The flat body of a spraying drone has an upper and a lower plate. This part closes one straight side between them and stops one plate sliding over the other.

- The plates are 3 mm thick, with facing surfaces 44 mm apart.
- Each has two slots for this part, 14.1 × 2.2 mm, centred 52 mm either side of the middle. Their inner mouths flare by 0.6 mm at 45 degrees.
- Nothing may stand proud of the plates' outer faces.
- Metal blocks at both ends leave 185.9 mm clear.
- It carries 250 N along its length from plate to plate.
- The lower plate is permanent; the upper must lift off for repair.
- It meets splashes of pesticide and must not conduct, as live terminals are near.
- 800 are needed a year.

A flat, insulating web is wanted, so I rout it from 2 mm phenolic laminate, which enters the 2.2 mm slots with room for glue below.

The body is 185 mm long and 43.8 mm high, 0.1 mm short of each plate, so the plates seat on their own supports. Two tabs on each long edge are 14 mm wide, leaving 0.1 mm in the slot's length. That closeness passes the sliding load while the upper plate stays removable. Overall height is 49.8 mm, just below flush.

Each tab takes 125 N. After its 0.8 mm corner chamfer and the slot's flare, about 1.5 mm of its end bears: 125 / (1.5 × 2) = 42 MPa, which the laminate stands in compression.

A round cutter cannot leave a sharp inside corner, so a 2.6 mm relief sits beside each tab's root and lets the tab enter fully.

The part in CadQuery (millimetres):

```python
"""Edge strip."""

import cadquery as cq

BODY_GAP = 44
PLATE_T = 3
STRIP_L = 185
STRIP_T = 2
STRIP_PLAY = 0.2
TAB_AT = 52
TAB_W = 14
TAB_RELIEF = 2.6
TAB_LEAD = 0.8


def strip_outline():
    height = BODY_GAP - STRIP_PLAY
    edge = height / 2
    tip = edge + PLATE_T
    strip = cq.Workplane("XY").moveTo(-STRIP_L / 2, edge)
    for s in (1, -1):
        for x in (-TAB_AT, TAB_AT):
            left, right = x - TAB_W / 2, x + TAB_W / 2
            strip = (
                strip.lineTo(s * (left - TAB_RELIEF), s * edge)
                .threePointArc(  # cutter relief
                    (s * (left - TAB_RELIEF / 2), s * (edge - TAB_RELIEF / 2)),
                    (s * left, s * edge),
                )
                .lineTo(s * left, s * (tip - TAB_LEAD))
                .lineTo(s * (left + TAB_LEAD), s * tip)
                .lineTo(s * (right - TAB_LEAD), s * tip)
                .lineTo(s * right, s * (tip - TAB_LEAD))
                .lineTo(s * right, s * edge)
                .threePointArc(  # cutter relief
                    (s * (right + TAB_RELIEF / 2), s * (edge - TAB_RELIEF / 2)),
                    (s * (right + TAB_RELIEF), s * edge),
                )
            )
        strip = strip.lineTo(s * STRIP_L / 2, s * edge)
        if s == 1:
            strip = strip.lineTo(STRIP_L / 2, -edge)
    return strip.close()


result = strip_outline().extrude(STRIP_T)
```
